A hand-guided lift arm ends in a level square tube. This part carries on from the tube's mouth, turns down and holds the flange from which a swivelling tool hangs.

Datum: the square tube's axis at its mouth.

- The square tube is 78 mm wide inside and clear for 700 mm behind the mouth. Its top wall has a 20 mm hole for a plug weld to this part, centred 182 mm behind the mouth. An 8 mm plate closes the mouth and is bored to suit this part.
- The flange is level and 12 mm thick. Its centre is 518 mm ahead of the datum and its lower face 244 mm below. It is bored to suit; its six M8 screws sit on a 128 mm circle.
- The flange's lower face must stay free for the swivel.
- Load at the flange's axis: 1.6 kN downward and a couple of 1.1 kN m in any direction, changing each time a load is taken up.
- Dry factory hall.
- 300 a year.

The moment is largest at the mouth: 1.6 × 0.518 + 1.1 = 1.93 kN m. I use one S355 tube bent on a mandrel, so there is no joint between mouth and flange.

A 76.1 mm tube nearly fills the 78 mm opening. With a 6.5 mm wall its section modulus is 22.8 cm³, which gives 85 MPa at the mouth.

The tail runs 212 mm into the square tube, where it has 1.9 mm of play. I set it 0.9 mm above the square tube's axis, so that it lies against the top wall and is plug-welded there. The weld also holds it when the couple pushes it sideways or down. Between the plate and the plug weld, the moment is taken as a couple of about 10 kN over some 0.2 m.

The bend has a radius of 190 mm, 2.5 times the diameter, and leaves a straight leg of 51 mm for the flange. At three diameters only 13 mm would be left, 8 of them inside the flange. The tube ends 4 mm above the flange's lower face, which leaves that face free.

The part in CadQuery (millimetres):

```python
"""Gooseneck. Origin: this tube's axis at its tail end, 212 behind the square tube's mouth and 0.9 above its axis; x points ahead, z up.
OUTER and NECK_FROM count from the arm's elbow, 782 behind the mouth."""

import cadquery as cq

OUTER, NECK_DROP = 1300, 244
NECK_D, NECK_T, NECK_R = 76.1, 6.5, 190
NECK_FROM = 570
NECK_UP = 0.9


def elbow_path(run, drop, radius):
    """Along x, then down."""
    return (
        cq.Workplane("XZ")
        .lineTo(run - radius, 0)
        .tangentArcPoint((run, -radius), relative=False)
        .lineTo(run, -drop)
    )


NECK_RUN, NECK_FALL = OUTER - NECK_FROM, NECK_UP + NECK_DROP - 4

neck = (
    cq.Workplane("YZ")
    .circle(NECK_D / 2)
    .circle(NECK_D / 2 - NECK_T)
    .sweep(elbow_path(NECK_RUN, NECK_FALL, NECK_R))
)

result = neck
```
